The robot's legs are rigid. This shell closes the back of one, and the same piece serves both: 1,200 a year. Heights are from the floor, y runs back from the leg's parting plane, in mm.

The front half meets it at y = 0, where the leg is 152 wide at height 290, 140 at 340, 124 at 410, 118 at 470 and 114 at 530. Both its edges have a rebate on the inside of the wall, from height 282 to 520: it starts 1.35 under the skin and is 2.5 deep from y = 0. Inside stands a 40 square column with its rear face at y = 45. Bores of 4.3 pass through it at heights 340 and 460, with M4 threads waiting at its front face.

The boot is fitted first. Its top edge climbs from 270 at y = 0 to 281 at y = 80 and 286 at y = 170; at height 290 its skin reaches 148 back. Your shell keeps the boot's heel down. Above, the hip's opening at height 505 is 118 wide and reaches 93 back. No weight rests on the shell.

The boot's edge rises toward the back, so a shell pushed straight forward would run into it. This one goes on from behind and above, and its lower edge ends 0.3 mm over the boot, which holds the heel down.

It is moulded in ABS, 3 mm thick, and drawn backward. Two wells with 9 mm bores open the same way and end on the column's rear face. With a 2.2 mm floor, an M4 x 50 screw passes the 40 mm column and still has 7.8 mm of thread in front.

A tongue along both side edges enters the front half by 2.5 mm. It stops 1.25 mm short at each end, to leave room for the slanting approach. The top runs up to 530 mm, 25 mm inside the hip, so no gap shows there.

The part in CadQuery (millimetres):

```python
"""Leg rear."""

import math
import cadquery as cq

WALL = 3
SEAM = 0.15
LEAST_DRAFT = 0.6
LIP_H, LIP_PLAY, LIP_LAND, LIP_BACK = 2.5, 0.15, 0.45, 0.96  # a tongue on one half bottoms in a rebate of the other; it lies between these shares of the wall
LIPS = (282, 520)  # from and to along the skin
LEG = [(215, 80, 124, 163, 2.6, 2.3), (250, 78, 114, 157, 2.5, 2.3), (290, 76, 106, 148, 2.5, 2.3), (340, 70, 96, 128, 2.4, 2.3), (410, 62, 86, 100, 2.4, 2.4),
       (470, 59, 85, 92, 2.4, 2.4), (530, 57, 86, 92, 2.4, 2.4)]  # above the shin: z, half width, front, rear, n_front, n_rear
SHIN = [(-140, 220), (-70, 251), (0, 270), (80, 281), (170, 286)]  # the boot's top edge from the side: y, z
COLUMN_Y = 25
COLUMN = 40
LEG_STATIONS = (340, 460)
BORE, WELL_WALL, HOLE = 9, 2.2, 4.5  # screw well: bore at the floor, wall, hole
FAR = 600


def tan(angle):
    return math.tan(math.radians(angle))


def section(z, half, rear, power, slope, mid):
    """The rear outline at z, from y = mid to rear. power: 2 an ellipse, 5 nearly square; slope is the draft."""
    high = rear - mid
    lean = min(slope * high, 0.6 * half)
    turns = [k * math.pi / 400 for k in range(401)]
    rise = [abs(math.sin(t)) ** (2 / power) if 0 < k < 400 else 0 for k, t in enumerate(turns)]
    fine = [((half - lean * r) * math.copysign(abs(math.cos(t)) ** (2 / power), math.cos(t)), mid + high * r, z) for t, r in zip(turns, rise)]
    run = [0]
    for a, b in zip(fine, fine[1:]):
        run.append(run[-1] + math.dist(a, b))
    spots = [(sum(r <= s for r in run) - 1, s) for s in [run[-1] * k / 16 for k in range(1, 16)]]
    points = [fine[0], *([a + (b - a) * (s - run[i]) / (run[i + 1] - run[i]) for a, b in zip(fine[i], fine[i + 1])] for i, s in spots), fine[-1]]
    ways = [cq.Vector(-lean, way * high, 0).normalized() * (run[-1] / 16) for way in (1, -1)]
    crown = cq.Edge.makeSpline([cq.Vector(*p) for p in points], tangents=ways, parameters=list(range(17)), scale=False)
    return cq.Wire.assembleEdges([crown, cq.Edge.makeLine(cq.Vector(-half, mid, z), cq.Vector(half, mid, z))])


def even(rows, count):
    """Rows at even steps, on curves that pass through the given ones and never overshoot them."""
    steps = [math.hypot(b[0] - a[0], max(abs(v - u) for u, v in zip(a[1:4], b[1:4]))) for a, b in zip(rows, rows[1:])]
    rates = [[(v - u) / h for u, v in zip(a, b)] for a, b, h in zip(rows, rows[1:], steps)]
    slopes = [rates[0], *([2 * p * q / (p + q) if p * q > 0 else 0 for p, q in zip(a, b)] for a, b in zip(rates, rates[1:])), rates[-1]]
    out = []
    for i in range(count):
        s, k = i * sum(steps) / (count - 1), 0
        while k < len(steps) - 1 and s > steps[k]:
            s, k = s - steps[k], k + 1
        t, h = s / steps[k], steps[k]
        out.append([(1 + 2 * t) * (1 - t) ** 2 * a + t * (1 - t) ** 2 * h * p + t * t * (3 - 2 * t) * b + t * t * (t - 1) * h * q for a, b, p, q in zip(rows[k], rows[k + 1], slopes[k], slopes[k + 1])])
    return out


def leg(depth=0, count=14, draft=1.5):
    """The leg's rear half as a smooth solid that lies depth under the skin. At its open ends and at the parting, a room reaches past the skin."""
    def slopes(rows, k):
        a, b = rows[max(k - 1, 0)], rows[min(k + 1, len(rows) - 1)]
        return [math.hypot(1, (v - u) / (b[0] - a[0])) for u, v in zip(a[1:4], b[1:4])]

    rows = [[r[0], *(v - depth * s for v, s in zip(r[1:4], slopes(LEG, k))), *r[4:]] for k, r in enumerate(LEG)]
    rows[0][0] -= 0.2 * depth
    rows[-1][0] += 0.2 * depth
    rows = even(rows, count)
    mid = SEAM - 0.2 * depth
    return cq.Solid.makeLoft([
        section(z, half, rear, n_rear, tan(draft) * min(slopes(rows, k)[0], 4), mid)
        for k, (z, half, front, rear, n_front, n_rear) in enumerate(rows)
    ])


def wells(share):
    """Screw wells that open to the rear from their seats on the frame. share 0: the bore, 1: the outside."""
    r = BORE / 2 + WELL_WALL * share
    y = COLUMN_Y + COLUMN / 2 + WELL_WALL * (1 - share)
    return [cq.Solid.makeCone(r, r + 130 * tan(LEAST_DRAFT), 130, cq.Vector(0, y, z), cq.Vector(0, 1, 0)) for z in LEG_STATIONS]


def lip(end_play):
    """The tongue that stands on the half shell's rim, a strip on either side."""
    def inside(depth, short):
        low, high = LIPS[0] + short, LIPS[1] - short
        corners = [cq.Vector(x, 0, z) for x, z in ((FAR, low), (FAR, high), (-FAR, high), (-FAR, low))]
        sheet = cq.Face.makeFromWires(cq.Wire.makePolygon(corners, close=True))
        return sheet.intersect(leg(depth))

    band = inside(LIP_LAND * WALL + LIP_PLAY, end_play).cut(inside(LIP_BACK * WALL, 0))
    return [cq.Solid.extrudeLinear(strip.translate(cq.Vector(0, 0.5, 0)), cq.Vector(0, -(LIP_H + 0.5), 0)) for strip in band.Faces()]


def make_leg_rear():
    # the room inside leaves the wells standing
    room = cq.Workplane(obj=leg(WALL))
    for well in wells(1):
        room = room.cut(well)
    shell = cq.Workplane(obj=leg()).cut(room)

    for bore in wells(0):
        shell = shell.cut(bore)
    holes = (
        cq.Workplane("ZX", origin=(0, COLUMN_Y + COLUMN / 2 - 1, 0))
        .pushPoints([(z, 0) for z in LEG_STATIONS])
        .circle(HOLE / 2)
        .extrude(5)
    )
    shell = shell.cut(holes)

    for strip in lip(LIP_H / 2):  # it goes on at a slant
        shell = shell.union(strip)

    # from the boot's top edge up to the open end, which has draft toward the rear
    top = LEG[-1][0] - SEAM
    span = (
        cq.Workplane("YZ")
        .spline([(y, z + 2 * SEAM) for y, z in SHIN])
        .lineTo(SHIN[-1][0], top - SHIN[-1][0] * tan(LEAST_DRAFT))
        .lineTo(SHIN[0][0], top - SHIN[0][0] * tan(LEAST_DRAFT))
        .close()
        .extrude(250, both=True)
    )
    return shell.intersect(span)


result = make_leg_rear()
```
